This part holds a relay's wiring nuts, circuit board and liquid-poured gel. Datum: heat sink face (z), relay centre (x along, y across).

- Plate top z 3.2. Four 3 mm thread-forming screws rise 9.3 above it at (±32.5, ±29.5).
- Nut tops z 22.4, length 6.35: six 7.94 across flats at x 0, ±19.3, y ±27.75; two 6.35 across flats at (45.9, ±9.5).
- Ceramic field 63.8 x 43.6 on the plate. Copper strips 12 wide stand upright at the six nuts' x, outer faces y ±22. The housing passes down over them; they are then folded outward onto the nuts.
- Board 87.4 x 37.6, from x -47.6 to 39.8 and only 28.2 wide beyond x ±32.9, underside z 10.6, lowered in; its -x end needs support.
- A 4.05 wire lies beside each 4.17 power screw.
- Cover: roof z 33.9; middle sills z 22.6, inner faces y ±35.9, to be latched releasably.
- Loads: 2.2 N·m a power nut, 1.1 a control nut, 90 N wire pull at z 23.6.
- 30,000 a year.

Nut torque, live copper and spring catches in one piece call for a stiff insulator, so it is moulded in flame-retardant PA6 with 30 % glass. Everything opens in a straight pull.

The well is 44.4 mm wide at the deck and flares 1.5° toward the plate, so it slips over the strips and the ceramic. Its edges are rounded where the strips fold. Two ledges bear the board's -x end.

Nuts press into hexagon pockets 0.08 mm under size, with walls of about 1.5 mm. They thin to 1.1 mm on the control nuts' +x side, and to 0.6 mm at the deck where the edge is rounded beside the power nuts. Four 7 mm posts with 2.6 mm pilots take the screws. A 90 N pull gives 90 x 20.4/59 = 31 N, shared by two of them.

Power stalls are 12.3 mm wide, since half a screw plus the wire needs 2.09 + 4.05 = 6.14 mm to each side.

Slits free two catches, up to 1.4 mm thick and about 16 mm long. They overlap the sills by 0.6 mm, so release strains them 1.5 x 1.4 x 0.6/16.25² = 0.5 %.

The part in build123d (millimetres):

```python
"""Housing. Sealed and screwed to the plate, it holds the gel, and takes the wiring's torque and pull through the nuts."""

from collections import namedtuple
from functools import cache
from math import radians, tan
from build123d import *

POLE_PITCH, ROW_Y = 19.3, 27.75
CONTROL_X, CONTROL_Y = 45.9, 9.5
TERMINAL_Z = 23.6  # the face that a wire lies on
PLAY = 0.1
PLATE_T = 3.2
DRAFT = 0.5  # on all outer walls
WING_W = 37.4
CORNER_R = 0.8
WALL = 1.5
SMALL_THROAT_W = 8.4
TERMINAL_W = 12
TERMINAL_T = 1.2
DECK_Z = TERMINAL_Z - TERMINAL_T
NECK_W = 2.6
HOUSING_L, HOUSING_W, HOUSING_END_X, HOUSING_END_W = 75.6, 71.4, 50.2, 33.4
HOUSING_WALL, HOUSING_RIB = 1.5, 1.3
POWER_NUT_AF, CONTROL_NUT_AF, NUT_L, NUT_GRIP, SCREW_GAP = 7.94, 6.35, 6.35, 0.04, 0.3
WELL_L, WELL_W, WELL_WALL, BAY_X, BAY_W = 67, 44.4, 2, (-48.2, 40.4), 29.4
WELL_DRAFT, ANVIL_R, FIN_Y, FIN_L, FIN_Z = 1.5, 1, 19.2, 4.6, 26
LEDGE_L, LEDGE_X, LEDGE_Y = 3, -41, 13.7
STALL_W, STALL_BACK_W, BARRIER_Z, BARRIER_END_Y = 12.3, 13.4, 33.5, 33.8
SMALL_STALL_W, JAMB_W, JAMB_L, JAMB_MOUTH_W = 7.8, 7, 0.8, 9
RAMP_Y, RAMP_L = 33.3, 1.8
CATCH_W, CATCH_T, CATCH_ROOT_Z, CATCH_SLIT = 10.2, 1.4, 6.5, 2
BARB, BARB_Z, BARB_LEAD = 0.8, 22.75, 0.6
POST_X, POST_Y, POST_D, POST_PILOT, POST_CORE, POST_CORE_Z = 32.5, 29.5, 7, 2.6, 3.8, 14
BOSS_Z = DECK_Z - NUT_L - HOUSING_WALL
BOARD_Z = 10.6
Screw = namedtuple("Screw", "d length neck neck_l head_d head_side head_h")
POWER_SCREW = Screw(d=4.17, length=9.5, neck=3.6, neck_l=1.7, head_d=8.2, head_side=2.1, head_h=2.9)
CONTROL_SCREW = Screw(d=3.5, length=9.5, neck=2.95, neck_l=1.3, head_d=6.8, head_side=1.7, head_h=2.4)
POLES = [-POLE_PITCH, 0, POLE_PITCH]
SIDES = [Rot(Z=0), Rot(Z=180)]
HALF_POLES = [Pos(x, 0) * side for side in SIDES for x in POLES]
CONTROL_HALVES = [Pos(CONTROL_X, 0) * side for side in SIDES]
POWER_SEATS = [half * Pos(0, ROW_Y) for half in HALF_POLES]
CONTROL_SEATS = [Pos(CONTROL_X, y) for y in (CONTROL_Y, -CONTROL_Y)]
POWER_NUTS = [seat * Pos(Z=DECK_Z - NUT_L) for seat in POWER_SEATS]
CONTROL_TERMINALS = [seat * Rot(Z=90) for seat in CONTROL_SEATS]
CONTROL_NUTS = [seat * Pos(Z=DECK_Z - NUT_L) for seat in CONTROL_TERMINALS]
POSTS = GridLocations(2 * POST_X, 2 * POST_Y, 2, 2).locations
JAMB_Y = CONTROL_Y + SMALL_STALL_W / 2
SMALL_STALL = [(SMALL_STALL_W, JAMB_Y - SMALL_STALL_W), (SMALL_STALL_W, JAMB_Y), (JAMB_W, JAMB_Y), (JAMB_W, JAMB_Y + JAMB_L),
               (JAMB_MOUTH_W, WING_W / 2 - WALL)]


def level(z):
    return Plane.XY.offset(z)


def below(z):
    """A sketch plane that looks toward the plate."""
    return Plane((0, 0, z), x_dir=(1, 0, 0), z_dir=(0, 0, -1))


def symmetric(*rows):
    """Corners of an outline that is symmetric about x = 0, from rising rows of (width, height)."""
    return [(w / 2, h) for w, h in rows] + [(-w / 2, h) for w, h in reversed(rows)]


def well_plan(more, width):
    """The well for the gel, with a bay at each end for the input circuit, grown by more."""
    with BuildSketch() as plan:
        Rectangle(WELL_L + 2 * more, width)
        with Locations((sum(BAY_X) / 2, 0)):
            Rectangle(BAY_X[1] - BAY_X[0] + 2 * more, BAY_W + 2 * more)
        fillet(plan.vertices(), CORNER_R)
    return plan.sketch


def fins():
    """They lengthen the creepage between the risers to 8, and guide the board."""
    with BuildPart() as fin:
        for plane, height in [(level(DECK_Z), FIN_Z - DECK_Z), (below(DECK_Z), DECK_Z - BOARD_Z)]:
            with BuildSketch(plane), GridLocations(POLE_PITCH, 2 * FIN_Y + FIN_L, 2, 2):
                Rectangle(HOUSING_RIB, FIN_L)
            extrude(amount=height, taper=DRAFT)
    return fin.part


def ledge_ways():
    """The rooms above the two ledges that bear the board's far end. The control terminals carry its near end."""
    with BuildPart() as ways:
        with BuildSketch(below(DECK_Z)), Locations((LEDGE_X, 0)), GridLocations(0, 2 * LEDGE_Y, 1, 2):
            Rectangle(LEDGE_L, LEDGE_L)
        extrude(amount=DECK_Z - BOARD_Z, taper=DRAFT)
    return ways.part


@cache
def well():
    """The room inside the housing. It widens toward the plate, to slip over the upright terminals and the tiles."""
    flare = (DECK_Z - PLATE_T) * tan(radians(WELL_DRAFT))
    with BuildPart() as room:
        with BuildSketch(level(PLATE_T)):
            add(well_plan(flare, WELL_W + 2 * flare))
        extrude(amount=DECK_Z, taper=WELL_DRAFT)
        split(bisect_by=level(DECK_Z), keep=Keep.BOTTOM)
        with BuildSketch(below(BOARD_Z)), Locations((LEDGE_X, 0)), GridLocations(0, 2 * (LEDGE_Y + flare), 1, 2):
            Rectangle(HOUSING_RIB, LEDGE_L)
        extrude(amount=BOARD_Z, taper=DRAFT, mode=Mode.SUBTRACT)
        add(fins(), mode=Mode.SUBTRACT)
        add(ledge_ways())
    return room.part


@cache
def housing_hollows():
    """Cored from the deck: the nuts' seats, the posts, slits that free the catches, and round edges for the terminals to fold over."""
    edge = HOUSING_W / 2
    with BuildPart() as hollows:
        for nuts, across, screw in [(POWER_NUTS, POWER_NUT_AF, POWER_SCREW), (CONTROL_NUTS, CONTROL_NUT_AF, CONTROL_SCREW)]:
            with BuildSketch(*nuts):
                RegularPolygon(across / 2 - NUT_GRIP, 6, major_radius=False)
            extrude(amount=NUT_L)
            with Locations(*nuts):
                Cylinder(screw.d / 2 + SCREW_GAP, 2 * HOUSING_WALL)
        with BuildSketch(below(DECK_Z)), Locations(*POSTS):
            Circle(POST_CORE / 2)
        extrude(amount=DECK_Z - POST_CORE_Z, taper=DRAFT)
        with BuildSketch(*[side * below(DECK_Z).location for side in SIDES]):
            with Locations((0, edge)), GridLocations(CATCH_W + CATCH_SLIT, 0, 2, 1):
                Rectangle(CATCH_SLIT, 2 * (edge - BARRIER_END_Y))
        extrude(amount=DECK_Z - CATCH_ROOT_Z, taper=DRAFT)
        with BuildSketch(*[side * below(DECK_Z).location for side in SIDES]), Locations((0, RAMP_Y)):
            Rectangle(TERMINAL_W, edge - CATCH_T - RAMP_Y + PLAY / 2, align=(Align.CENTER, Align.MIN))
        extrude(amount=HOUSING_WALL)
        with BuildSketch(*[half * Pos(0, WELL_W / 2, DECK_Z) * Plane.YZ.location for half in HALF_POLES]):
            Rectangle(2 * ANVIL_R, ANVIL_R, align=(Align.CENTER, Align.MAX))
            Circle(ANVIL_R, align=(Align.MIN, Align.MAX), mode=Mode.SUBTRACT)
        extrude(amount=STALL_W / 2, both=True)
    return hollows.part


edge = HOUSING_W / 2
with BuildPart() as housing:
    with BuildSketch(below(DECK_Z)):  # well wall
        add(well_plan(WELL_WALL, WELL_W + 2 * WELL_WALL))
    with BuildSketch(below(DECK_Z)):  # ribs carry the deck down to the plate
        for pitch in (POLE_PITCH, 2 * POST_X):
            with GridLocations(pitch, 0, 2, 1):
                Rectangle(HOUSING_WALL, HOUSING_W)
        with Locations((HOUSING_END_X, 0)):
            Rectangle(HOUSING_END_X - BAY_X[1], HOUSING_WALL, align=(Align.MAX, Align.CENTER))
    with BuildSketch(below(DECK_Z)):  # screw posts, and the catches' walls
        with Locations(*POSTS):
            Circle(POST_D / 2)
        with GridLocations(0, HOUSING_W - CATCH_T, 1, 2):
            Rectangle(POLE_PITCH, CATCH_T)
    extrude(amount=DECK_Z, taper=DRAFT)
    split(bisect_by=level(PLATE_T))
    with BuildSketch(below(DECK_Z)) as deck:
        Rectangle(HOUSING_L, HOUSING_W)
        Rectangle(HOUSING_END_X, HOUSING_END_W, align=(Align.MIN, Align.CENTER))
        fillet(deck.vertices(), CORNER_R)
    extrude(amount=HOUSING_WALL, taper=DRAFT)
    with BuildSketch(below(DECK_Z)):  # bosses round the nuts
        for seats, across in [(POWER_SEATS, POWER_NUT_AF), (CONTROL_TERMINALS, CONTROL_NUT_AF)]:
            with Locations(*seats):
                RegularPolygon(across / 2 + HOUSING_WALL, 6, major_radius=False)
        add(deck.sketch_local, mode=Mode.INTERSECT)
    extrude(amount=DECK_Z - BOSS_Z, taper=DRAFT)
    # A stall takes 10 mm2 beside the screw, 5 degrees aslant. The pad fills its floor, and the wall keeps the strands at the washer.
    stall = [(STALL_BACK_W, WELL_W / 2), (STALL_W, ROW_Y), (STALL_W, BARRIER_END_Y)]
    with BuildSketch(*[half * Pos(Z=DECK_Z) for half in HALF_POLES]):
        Polygon(*symmetric(*[(w + 2 * HOUSING_RIB, y) for w, y in stall]), align=None)
        Polygon(*symmetric(*stall), align=None, mode=Mode.SUBTRACT)
    with BuildSketch(Pos(CONTROL_X, 0, DECK_Z)):  # back and inner wall of each control stall, with a gap for the terminal's neck
        back = SMALL_STALL[0][1] - HOUSING_RIB
        with Locations((BAY_X[1] - CONTROL_X, back)):
            Rectangle(HOUSING_END_X - BAY_X[1], HOUSING_RIB, align=Align.MIN)
            Rectangle(CONTROL_X - BAY_X[1], HOUSING_END_W / 2 - back, align=Align.MIN)
        Polygon(*symmetric(*SMALL_STALL), align=None, mode=Mode.SUBTRACT)
        with Locations((0, CONTROL_Y)):
            Rectangle(2 * SMALL_STALL_W, NECK_W + 2 * PLAY, mode=Mode.SUBTRACT)
        mirror(about=Plane.XZ)
    extrude(amount=BARRIER_Z - DECK_Z, taper=DRAFT)
    with Locations(*CONTROL_HALVES), Locations((0, JAMB_Y, DECK_Z)):  # floors, level with the control terminals
        Box(SMALL_THROAT_W, HOUSING_END_W / 2 - JAMB_Y, TERMINAL_T, align=(Align.CENTER, Align.MIN, Align.MIN))
    with BuildSketch(*[half * Plane.YZ.location for half in HALF_POLES if half.position.X]):  # ramps onto the outer poles' terminals
        Polygon((RAMP_Y, DECK_Z), (edge, DECK_Z), (edge - RAMP_L, TERMINAL_Z), (RAMP_Y, TERMINAL_Z), align=None)
    extrude(amount=(STALL_W + HOUSING_RIB) / 2, both=True)
    # The catches snap over the middle entries' sills. Pressed in with a screwdriver, they let the cover off.
    with BuildSketch(*[side * Pos(Y=edge) * Plane.YZ.location for side in SIDES]):
        Polygon((PLAY / 2 - CATCH_T, DECK_Z), (0, DECK_Z), (0, BARB_Z), (BARB, BARB_Z), (BARB, TERMINAL_Z - BARB_LEAD),
                (BARB - BARB_LEAD, TERMINAL_Z), (PLAY / 2 - CATCH_T, TERMINAL_Z), align=None)
    extrude(amount=CATCH_W / 2, both=True)
    add(fins())
    add([well(), housing_hollows()], mode=Mode.SUBTRACT)
    with BuildSketch(level(PLATE_T)), Locations(*POSTS):
        Circle(POST_PILOT / 2)
    extrude(amount=POST_CORE_Z - PLATE_T + 1, taper=DRAFT, mode=Mode.SUBTRACT)

result = housing.part
```
